Two folding blades have to be carried on a motor's flat face, which has a 5 mm pilot standing 4 mm high and two M4 threads 6 mm to either side of the axis. Each blade has an eye 6.4 mm thick and 9.5 mm in outer radius, runs on outward from it with straight sides 19 mm apart to 17 mm from the eye's centre, and turns on a 6 mm shoulder screw with an M5 end, 19 mm from the axis; a flat plate above, held by the same two M4 screws, steadies the screws' upper ends, and a wave washer 0.5 mm thick when pressed lies on each eye. At 3,900 rpm a blade pulls outward with about 1 kN, the motor gives up to 3.2 N·m, and each blade must fold at least 90° either way and then stop. It flies outdoors, and the yearly need is 480.

The blades' pull is shared between this piece below the eyes and the plate above, so each shoulder screw works in double shear. That leaves about 500 N on each M5 thread, which a 5 mm thick base of 7075 holds. The base is a 58 × 22 mm slot shape, with 10 mm of metal round each screw's centre.

A block in the middle stands 7 mm high. Eye and pressed washer take 6.9 mm, so the plate clamps on the block and the blades stay free to turn with light friction. The block is 17.6 mm wide, which clears the eyes by 0.7 mm. Its corners, rounded to 2 mm, stop each blade at 94°.

Two 4.5 mm holes and a 5 mm pilot hole go right through. Block and base are milled in one piece and anodised.

The part in CadQuery (millimetres):

```python
"""Propeller hub."""

import cadquery as cq

SIDES = (1, -1)
CLEARANCE = {2.5: 2.9, 3: 3.4, 4: 4.5, 5: 5.5, 6: 6.6}  # ISO 273, medium

HUB_L, HUB_W, HUB_T, HUB_BLOCK, HUB_BLOCK_R, HUB_SCREW_Y, HUB_PILOT = 58, 22, 5, 17.6, 2, 6, 5
BLADE_PIVOT = 19
BLADE_SLOT = 7

HUB_SCREWS = [(0, side * HUB_SCREW_Y) for side in SIDES]
BLADE_PIVOTS = [(side * BLADE_PIVOT, 0) for side in SIDES]

block = (
    cq.Workplane("XY", origin=(0, 0, HUB_T))
    .rect(HUB_BLOCK, HUB_W)
    .extrude(BLADE_SLOT)
    .edges("|Z")
    .fillet(HUB_BLOCK_R)  # its corners stop the blades
)

hub = (
    cq.Workplane("XY")
    .slot2D(HUB_L, HUB_W)
    .extrude(HUB_T)
    .union(block)
    .cut(cq.Workplane("XY").pushPoints(HUB_SCREWS).circle(CLEARANCE[4] / 2).extrude(HUB_T + BLADE_SLOT))
    .cut(cq.Workplane("XY").circle(HUB_PILOT / 2).extrude(HUB_T + BLADE_SLOT))
    .cut(cq.Workplane("XY").pushPoints(BLADE_PIVOTS).circle(5 / 2).extrude(HUB_T))
)

result = hub
```
